- The wheel runs on the inside of a robot's track and carries its weight.
- Datum: the wheel's inner side face; it is 100 mm wide overall.
- Two rubber tyres, 120 mm outside, 6 mm thick and 24 mm wide, lie flush with the side faces.
- Two rows of track horns, 48 mm across together and 18 mm high, pass between the tyres.
- Two 6204 bearings (47 mm outside, 14 mm wide) start 2 mm in from each side. A sleeve 26 mm in diameter on the fixed axle keeps them apart.
- Worst load: 2,700 N, when a water jet's recoil leaves the robot on its rear pair. Speed is about 240 rpm.
- Low mass counts, since a robot has 14.
- Yearly need: 1,400, in mud and water.

The horns need a free channel, so the wheel is two discs on a narrow core. Each disc is 108 mm across and 24 mm wide. The channel is 52 mm wide, which leaves 2 mm beside the horns on either side. The core is 36 mm outside and 28 mm inside, and clears the sleeve by 1 mm.

Each bearing sits inside its own disc, under the tyre. The 2,700 N goes straight from tyre to bearing and hardly bends the core. The seats are bored 0.02 mm under size for a press fit and end in a shoulder.

The material is 6061-T6, turned from bar and anodised. Six 18 mm holes through both discs save about 0.2 kg a wheel, nearly 3 kg on a robot. They leave 6 mm to the rim and 6.5 mm to the bearing seat.

The part in build123d (millimetres):

```python
"""Road wheel."""

from math import cos, radians, sin
from build123d import *

PRESS = 0.02  # interference of a bearing seat


def polar(radius, angle):
    return radius * cos(radians(angle)), radius * sin(radians(angle))


def circle_of(count, diameter, start=0):
    return [polar(diameter / 2, start + 360 * k / count) for k in range(count)]


WHEEL_D, WHEEL_W, TYRE_W, TYRE_T = 120, 100, 24, 6
WHEEL_BEARINGS = {6204: (20, 47, 14), 6205: (25, 52, 15)}  # bore, outside, width
DOWN = (Align.CENTER, Align.CENTER, Align.MAX)
CUT = Mode.SUBTRACT


def outline(corners, plane=Plane.XY, ease=fillet):
    """Sketch through corners (x, y) or (x, y, radius)."""
    if sum(a[0] * b[1] - a[1] * b[0] for a, b in zip(corners, corners[1:] + corners[:1])) < 0:
        corners = corners[::-1]
    with BuildSketch(plane) as sketch:
        Polygon(*[c[:2] for c in corners], align=None)
        for corner in corners:
            if corner[2:]:
                ease(sketch.vertices().sort_by_distance((*corner[:2], 0))[0], corner[2])
    return sketch.sketch


def half_section(*corners):
    """Sketch to revolve about Z, through (diameter, z) or (diameter, z, chamfer)."""
    return outline([(d / 2, *rest) for d, *rest in corners], Plane.XZ, chamfer)


def on(z, points):
    return [(x, y, z) for x, y in points]


def holes(places, d, depth):
    with Locations(*places):
        Cylinder(d / 2, depth, align=DOWN, mode=CUT)


d = WHEEL_D - 2 * TYRE_T
core = 36
hole = 18
circle = 78
bearing = 6204

bore, outside, width = WHEEL_BEARINGS[bearing]
w, seat, deep = WHEEL_W, outside - PRESS, width + 2
steps = [(seat, deep), (outside - 8, deep), (outside - 8, deep + 1), (bore + 8, deep + 1)]
with BuildPart() as wheel:
    revolve(half_section((seat, 0, 0.8), (d, 0, 1), (d, TYRE_W), (core, TYRE_W), (core, w - TYRE_W), (d, w - TYRE_W), (d, w, 1), (seat, w, 0.8),
                         *[(across, w - z) for across, z in steps], *steps[::-1]))
    holes(on(w, circle_of(6, circle)), hole, w)

result = wheel.part
```
